In a three-jaw gripper, an elbow lever turns the vertical stroke of a rod into the radial stroke of a jaw. It rocks on a fixed 3 mm pin, from which all positions count. The rod's axis is 11 mm inward. A groove in the rod, 3.65 mm wide round a 3.4 mm neck, moves 4.15 mm above and below the pin's height and loads the lever with up to 115 N. The jaw has a 2.5 mm cross pin that slides level, 12 mm below, from 6 mm inward (rod up) to 8.7 mm outward (rod down). The slots in which it works are 3.2 mm wide, with a roof 3.4 mm above the pin, or 6.1 near the rod, and a floor 16.2 below. There are three in each gripper, so 3,000 a year, greased and running dry of water.

The shape is flat, small and constant in thickness, and 3,000 a year justify a press tool. So it is sintered steel, hardened, then ground on both faces and in the 3.03 mm bore. At 3 mm thick it has 0.2 mm of play in its slots.

The nose is round, 3.5 mm, on an 8 mm arm, so it rolls in the groove at any angle. Its tip is cut off 1.05 mm beyond the centre, and its corners clear the rod's neck by 0.14 mm at the closest. With the fork plumb, the nose points up by 4.7°. That splits the jaw's travel into the 6 mm inward and 8.7 mm outward.

The fork's slot is 2.65 mm wide and open at the end, because the jaw pin slides out to 14.8 mm from the pivot. The prongs reach 15.7 mm, and 15.9 at most as they tilt, which leaves 0.3 mm to the floor. Each is 1.7 mm thick and bends at about 120 MPa in the worst position.

The part in FreeCAD (millimetres):

```python
"""Lever."""

import FreeCAD as App
import Part
from FreeCAD import Vector
from math import hypot

LEAD_IN = 0.3
NOSE_ARM, NOSE_RISE, FORK_ARM = 8, 4.7, 12
LEVER_T = 3
HUB_R = 3
PIVOT_BORE = 3.03
NOSE_D, NOSE_TIP, NOSE_NECK, NOSE_ROOT = 3.5, 1.05, 1.5, 5.2
WAIST, WAIST_L = 4.2, 8.7
FORK_W, FORK_START, FORK_L, FORK_GAP, FORK_ROOT = 6, 11, 15.7, 2.65, 0.3
LEVER_FILLET = 0.8

Z = Vector(0, 0, 1)
BOTTOM = -LEVER_T / 2


def prism(points):
    """A plate of the lever's thickness, centred on z = 0."""
    corners = [Vector(x, y, BOTTOM) for x, y in points]
    return Part.Face(Part.makePolygon(corners + corners[:1])).extrude(Z * LEVER_T)


def upright_edges(shape):
    """The edges through the thickness, centred on z = 0."""
    return [e for e in shape.Edges if abs(e.CenterOfMass.z) < 0.01]


def lever_outline():
    """The nose points to -x and a little up, the fork to -y."""
    nose = Part.makeCylinder(NOSE_D / 2, LEVER_T, Vector(-NOSE_ARM, 0, BOTTOM))
    nose = nose.fuse(prism([(0, -NOSE_ROOT / 2), (0, NOSE_ROOT / 2), (-NOSE_ARM, NOSE_NECK / 2), (-NOSE_ARM, -NOSE_NECK / 2)])).removeSplitter()
    nose = nose.makeFillet(LEVER_FILLET, [e for e in upright_edges(nose) if -NOSE_ARM < e.CenterOfMass.x < -HUB_R])
    nose = nose.cut(Part.makeBox(NOSE_D, 2 * NOSE_D, LEVER_T + 2, Vector(-NOSE_ARM - NOSE_TIP - NOSE_D, -NOSE_D, BOTTOM - 1)))

    # the hub's seam is turned to -y, where the waist covers it
    hub = Part.makeCylinder(HUB_R, LEVER_T, Vector(0, 0, BOTTOM)).rotated(Vector(0, 0, 0), Z, -90)
    side = [(FORK_W / 2, -FORK_L), (FORK_W / 2, -FORK_START), (WAIST / 2, -WAIST_L), (WAIST / 2, 0)]
    outline = hub.multiFuse([
        nose.rotated(Vector(0, 0, 0), Z, -NOSE_RISE),
        prism(side + [(-x, y) for x, y in reversed(side)]),
        prism([(0, 0), (-HUB_R - WAIST / 2, 0), (0, -HUB_R - WAIST)]),
    ]).removeSplitter()
    corners = []
    for e in upright_edges(outline):
        c = e.CenterOfMass
        if HUB_R - 0.01 < hypot(c.x, c.y) < HUB_R + 2 or abs(c.y + WAIST_L) < 0.01:
            corners.append(e)
    outline = outline.makeFillet(LEVER_FILLET, corners)

    # fork slot, round at its root and open to -y
    r = FORK_GAP / 2
    root = FORK_ROOT - FORK_ARM
    end = root - FORK_L
    z = BOTTOM - 1
    slot = Part.Wire([
        Part.LineSegment(Vector(r, end, z), Vector(r, root, z)).toShape(),
        Part.Arc(Vector(r, root, z), Vector(0, root + r, z), Vector(-r, root, z)).toShape(),
        Part.LineSegment(Vector(-r, root, z), Vector(-r, end, z)).toShape(),
        Part.LineSegment(Vector(-r, end, z), Vector(r, end, z)).toShape(),
    ])
    outline = outline.cut(Part.Face(slot).extrude(Z * (LEVER_T + 2)))
    return outline.makeFillet(LEAD_IN, [e for e in upright_edges(outline) if abs(e.CenterOfMass.y + FORK_L) < 0.01])


lever = lever_outline().cut(Part.makeCylinder(PIVOT_BORE / 2, LEVER_T + 2, Vector(0, 0, BOTTOM - 1)))

result = lever
Part.show(result)
```
